Clients lie on a massage couch for 40 minutes while a robot works on them. This part is the soft layer between the couch's board and its cover.

- Board: 1,998 × 718 mm with corners of 29 mm radius, its top 496 mm above the floor. The soft layer is glued to it.
- Cover: 1 mm thick, drawn over the top and sides and glued to the board's edges, down to its underside. It must lie without creases.
- The finished surface should lie 600 to 650 mm above the floor, so that clients can sit down on it.
- Load: up to 2,000 N, lying or sitting on the edge.
- The edge must not press into the thighs of a sitting client.
- The cover keeps oil away.

The shop needs 20 a year.

The foam matches the board's outline, 1,998 × 718 mm with 29 mm corners, so the cover runs straight down past both. It is 116 mm thick. With 1 mm of cover the surface lies 613 mm above the floor, in the lower part of the range, where sitting down is easiest.

The top edge is rounded to 21 mm all round. That spares the thighs of a sitting client and lets the cover turn the edge without a crease. The sides below it are straight, to give the edge support.

It is foamed in one piece in a shut mould that parts at the underside. There are no glued joints to be felt through the cover, and the rounded edge comes out the same each time. The flat underside is the gluing face.

Whether the foam bottoms out under a heavy client sitting on the edge depends on its grade and is to be tested.

CAD program (CadQuery, mm):

```python
"""Cushion foam."""

import cadquery as cq

COUCH_LENGTH, COUCH_WIDTH, COUCH_TOP, CUSHION_Z = 2000, 720, 613, 478
CUSHION_EDGE, CUSHION_CORNER, CLOTH = 22, 30, 1
PANEL = 18
inset = CLOTH
low = CUSHION_Z + PANEL

result = (
    cq.Workplane("XY", origin=(0, 0, low))
    .rect(COUCH_LENGTH - 2 * inset, COUCH_WIDTH - 2 * inset)
    .extrude(COUCH_TOP - inset - low)
    .edges("|Z")
    .fillet(CUSHION_CORNER - inset)
    .faces(">Z")
    .edges()
    .fillet(CUSHION_EDGE - inset)
)
```
